This is the backbone inside a microphone's 53 mm bore welded tube (1 mm wall). Datum: tube axis z, +x to the back.

- Main board, 38 mm wide, z −38.5 to 36: back face at x = 6, four M2.5 screws from the front at y ±8.5, z ±29. Its sockets end at x = 21: USB at z = −34.5, headphones at −23.5. They need a recess behind the tube's 14 x 24 mm opening, for a plug grip 12.35 mm wide.
- A 9.2 mm knob stem passes out at z = 28, from a 10 mm square switch on the main board.
- Round boards lie at z = 43 and −46, each on three M2.5 screws at 17 mm radius (60°, 180°, 300°). The upper also carries the capsule head.
- Plugs on cables need 9 mm passages: both ends at (−6.5, −11.5), the upper also at (−6.5, 11.5) and (0, 0).
- Eight M2 screws through the tube at z ±29: radial at ±90°, and parallel to x at y ±13. They must fix and earth the tube. They are 8 mm long and also hold a plastic collar round the tube at each level, on which their heads bear: 30.4 mm from the axis at the sides, at x = 27.3 at the back.

300,000 a year.

Eighteen threads, an earth path and a board that goes in from the front point to one metal part: an aluminium die casting, drilled and tapped afterwards.

It is a trough between two decks. The front half is open for the board and the driver; the back is a 2 mm wall. The die parts across the axis, front from back, so board bosses, screw pads, socket recess and stem hole all lie along its pull. Two slides form the decks' outer faces, with their 3 mm bosses and 9 mm wire ways.

A welded tube isn't perfectly round, so the casting is 0.7 mm smaller than the bore, with a 1 mm chamfer at the lower end to lead the tube on. Its centre is set 0.35 mm back: the two back screws at each level draw it against the rear wall, where it seats firmly and earths the tube.

The recess is 13.6 mm wide at its floor and opens outward, which clears the plug grip. The decks are about 2.4 mm thick and taper toward the open front for draft.

The part in CadQuery (millimetres):

```python
"""Chassis."""

import math
import cadquery as cq

COLLAR_Z = 24
COLLAR_H = 10
SCREW_Z = COLLAR_Z + COLLAR_H / 2
SCREW_SEAT = 30.4
BACK_SCREW_X = 27.3
BACK_SCREW_Y = 13
BODY_R = 27.5
SHELL_T = 1
BORE_R = BODY_R - SHELL_T
CHASSIS_PLAY = 0.35  # a side, in the welded tube; the back screws then draw the chassis so far back, against the wall
CHASSIS_R = BORE_R - CHASSIS_PLAY
WALL = 2
KNOB_Z = 28
KNOB_HOLE = 11.5
PORT_W, PORT_L, PORT_R, PORT_X = 14, 24, 5, 21  # socket recess
USB_Z, JACK_Z, SOCKET_H = -34.5, -23.5, 15
BOARD_X = PORT_X - SOCKET_H
BOARD_SCREWS = [(y, z) for y in (-8.5, 8.5) for z in (-SCREW_Z, SCREW_Z)]  # beside the sockets and beside the switch
DECK_BOTTOM, DECK_TOP, DECK_T, BOSS_H, BOSS_D = -43, 40, 2.4, 3, 6
DECK_SCREWS = [(17 * math.cos(math.radians(a)), 17 * math.sin(math.radians(a))) for a in (60, 180, 300)]
CAPSULE_WAY, LIGHT_WAY, CONTROL_WAY, WIRE_WAY_D = (-6.5, 11.5), (0, 0), (-6.5, -11.5), 9  # the harnesses' plugs pass through
DECK_WAYS = {DECK_BOTTOM: [CONTROL_WAY], DECK_TOP: [CAPSULE_WAY, LIGHT_WAY, CONTROL_WAY]}
GAIN_Z = DECK_BOTTOM - BOSS_H
LIGHT_Z = DECK_TOP + BOSS_H


def collar_screws(z, sunk):
    """Where a collar's four screws enter, so far sunk below the seats of their heads, and which way they go."""
    return [
        *[((0, s * (SCREW_SEAT - sunk), z), (0, -s, 0)) for s in (1, -1)],
        *[((BACK_SCREW_X - sunk, s * BACK_SCREW_Y, z), (-1, 0, 0)) for s in (-1, 1)],
    ]


def lean(depth, degrees):
    return depth * math.tan(math.radians(degrees))


def rounded(width, height, radius):
    return cq.Sketch().rect(width, height).vertices().fillet(radius)


def drafted_block(x, y, z, width, height, radius, degrees):
    """A rounded block from x out to the body's radius, widening on the way."""
    depth = BODY_R - x
    grow = lean(depth, degrees)
    return (
        cq.Workplane("YZ", origin=(x, y, z))
        .placeSketch(
            rounded(width, height, radius),
            rounded(width + 2 * grow, height + 2 * grow, radius + grow).moved(cq.Location((0, 0, depth))),
        )
        .loft()
    )


def chassis_room():
    """What the front half of the die takes out between the decks."""
    low, high, spread = DECK_BOTTOM + DECK_T + 0.4, DECK_TOP - DECK_T - 0.4, lean(2 * BODY_R, 0.8)
    pads = drafted_block(PORT_X - 1.5, 0, -SCREW_Z, PORT_W + 3, PORT_L + 3, PORT_R + 1.5, 3)
    for front, y, width in ((-3, 24, 7), (17, BACK_SCREW_Y, 5)):  # for the collar screws
        for side in (-y, y):
            for z in (-SCREW_Z, SCREW_Z):
                pads = pads.union(drafted_block(front, side, z, width, 5, 1, 1.5))
    for at in BOARD_SCREWS:
        pads = pads.union(
            cq.Solid.makeCone(
                BOSS_D / 2 - 0.2, BOSS_D / 2 + 0.4, BODY_R - BOARD_X, cq.Vector(BOARD_X, *at), cq.Vector(1, 0, 0)
            )
        )
    height = DECK_TOP - DECK_BOTTOM
    back = cq.Workplane("XY", origin=(CHASSIS_PLAY - BODY_R, 0, DECK_BOTTOM)).box(
        BODY_R, 2 * BODY_R, height, centered=(False, True, False)
    )
    between_decks = (
        cq.Workplane("XZ")
        .polyline([(BODY_R, low), (BODY_R, high), (-BODY_R, high + spread), (-BODY_R, low - spread)])
        .close()
        .extrude(BODY_R, both=True)
    )
    return (
        cq.Workplane("XY", origin=(CHASSIS_PLAY, 0, DECK_BOTTOM))
        .circle(CHASSIS_R - WALL)
        .extrude(height)
        .union(back)
        .intersect(between_decks)
        .cut(pads)
    )


def chassis_casting():
    # A trough between two decks
    chassis = (
        cq.Workplane("XY", origin=(CHASSIS_PLAY, 0, DECK_BOTTOM))
        .circle(CHASSIS_R)
        .extrude(DECK_TOP - DECK_BOTTOM)  # the collar screws clamp the shell on it, and so earth it
        .faces("<Z")
        .chamfer(1)  # leads the shell on
        .cut(chassis_room())
    )
    for z, out in ((DECK_BOTTOM, -1), (DECK_TOP, 1)):
        for at in DECK_SCREWS:
            chassis = chassis.union(
                cq.Solid.makeCone(BOSS_D / 2 + 0.2, BOSS_D / 2, BOSS_H, cq.Vector(*at, z), cq.Vector(0, 0, out))
            )
        for at in DECK_WAYS[z]:
            chassis = chassis.cut(
                cq.Solid.makeCylinder(WIRE_WAY_D / 2, 4, cq.Vector(*at, z), cq.Vector(0, 0, -out))
            )
    chassis = chassis.cut(drafted_block(PORT_X, 0, -SCREW_Z, PORT_W - 0.4, PORT_L - 0.4, PORT_R - 0.2, 3))
    depth = BODY_R - PORT_X + 2
    grow = lean(depth, 2)
    usb = (
        cq.Workplane("YZ", origin=(PORT_X - 2, 0, USB_Z))
        .slot2D(9.5, 3.8)  # round the shell of a USB Type-C receptacle
        .workplane(offset=depth)
        .slot2D(9.5 + 2 * grow, 3.8 + 2 * grow)
        .loft()
    )
    chassis = chassis.cut(usb)
    for z, radius in ((JACK_Z, 3.3), (KNOB_Z, KNOB_HOLE / 2 - 0.7)):
        chassis = chassis.cut(
            cq.Solid.makeCone(radius, radius + grow, depth, cq.Vector(PORT_X - 2, 0, z), cq.Vector(1, 0, 0))
        )
    return chassis


CHASSIS_HOLES = [
    *[(*screw, 2, 1.6, 8, 8.5) for s in (-1, 1) for screw in collar_screws(s * SCREW_Z, 3.5)],
    *[((BOARD_X, *at), (1, 0, 0), 2.5, 2.05, 5.5, 7.5) for at in BOARD_SCREWS],
    *[((*at, z), (0, 0, way), 2.5, 2.05, 7, 7.5) for at in DECK_SCREWS for z, way in ((GAIN_Z, 1), (LIGHT_Z, -1))],
]

chassis = chassis_casting()
for place, way, thread, drill, tapped, drilled in CHASSIS_HOLES:
    chassis = chassis.cut(cq.Solid.makeCylinder(thread / 2, tapped, cq.Vector(*place), cq.Vector(*way)))
    chassis = chassis.cut(cq.Solid.makeCylinder(drill / 2, drilled, cq.Vector(*place), cq.Vector(*way)))

result = chassis
```
